A tiller rides on two runners that set its depth; design the runner. We need 120 a year.

Take the rotor's axis as fore-and-aft datum, and the outer face of the two uprights that stand on the runner as sideways datum. The uprights are 40 mm long and 10 mm thick, centred 100 mm before and behind the axis. Rotor blades sweep past on the inside, and their tips end 40 mm inboard of the datum face. At the deepest setting an 8 mm side plate just outside the uprights comes down to the runner's top face, over 80 mm each way from the axis.

The runner carries half the tiller, 1.5 kN, and slides forward over loosened soil and stones at walking pace. A stone may put that whole load on its front tip. It wears from below and is wet most of the time.

A sliding foot needs a flat sole and a turned-up front, which is one bend in a laser-cut strip. I take 8 x 60 mm, in S355.

The width is centred on the uprights' outer face. It reaches 30 mm inboard and so passes the blade tips by 10 mm. The sole is about 270 mm long, long enough to carry both uprights. It presses on the soil at 1,500/(270 x 60) = 0.09 MPa; on very loose ground it may sink a little.

The front rises at 35 degrees over 75 mm, about 43 mm high, so it climbs over clods instead of ploughing. With 1.5 kN on the tip, the lever to the front upright is 76 mm: 114 N m. A 6 mm strip has a section modulus of 360 mm³, which gives 317 MPa. S235 would bend there. S355 would hold while the runner is new, but with next to nothing to spare for wear: at 5.7 mm thick, after 0.3 mm of wear, it reaches its 355 MPa and the front may bend on a stone.

So the strip is 8 mm thick, bent to an inside radius of 20 mm. The extra 2 mm lies below, as the side plate comes down to the top face; the tiller works 2 mm shallower than it would on a 6 mm strip. New, the section modulus is 640 mm³ and the stress 178 MPa. The runner is to be replaced when worn to 6 mm, where the stress is up to 317 MPa.

CAD program (CadQuery, mm):

```python
"""Skid.

x points forward, y up and z sideways. The rotor's axis is at x = -1020, the sole's underside at y = 6 and the uprights' outer face at z = 0.
"""

from math import cos, radians, sin, tan
import cadquery as cq


def polar(radius, angle, centre=(0, 0)):
    return centre[0] + radius * cos(radians(angle)), centre[1] + radius * sin(radians(angle))


SKID_T, SKID_W, SKID_HALF, SKID_Z = 8, 60, 135, 6  # 2 of the thickness may wear away
ROTOR_Y = -1020
BEND, BEND_R = 35, 20  # angle and inside radius of the upturned nose

middle, front = SKID_Z + SKID_T / 2, ROTOR_Y + SKID_HALF
back = ROTOR_Y - SKID_HALF
tip = polar(75, BEND, (front, middle))
shift = SKID_T / 2 * tan(radians(BEND / 2))
inside = (front - shift, SKID_Z + SKID_T)
outside = (front + shift, SKID_Z)

skid = (
    cq.Workplane("XY")
    .polyline([
        (back, SKID_Z),
        outside,
        polar(SKID_T / 2, BEND - 90, tip),
        polar(SKID_T / 2, BEND + 90, tip),
        inside,
        (back, SKID_Z + SKID_T),
    ])
    .close()
    .extrude(SKID_W / 2, both=True)
    .edges(cq.selectors.NearestToPointSelector((*inside, 0)))
    .fillet(BEND_R)
    .edges(cq.selectors.NearestToPointSelector((*outside, 0)))
    .fillet(BEND_R + SKID_T)
)

result = skid
```
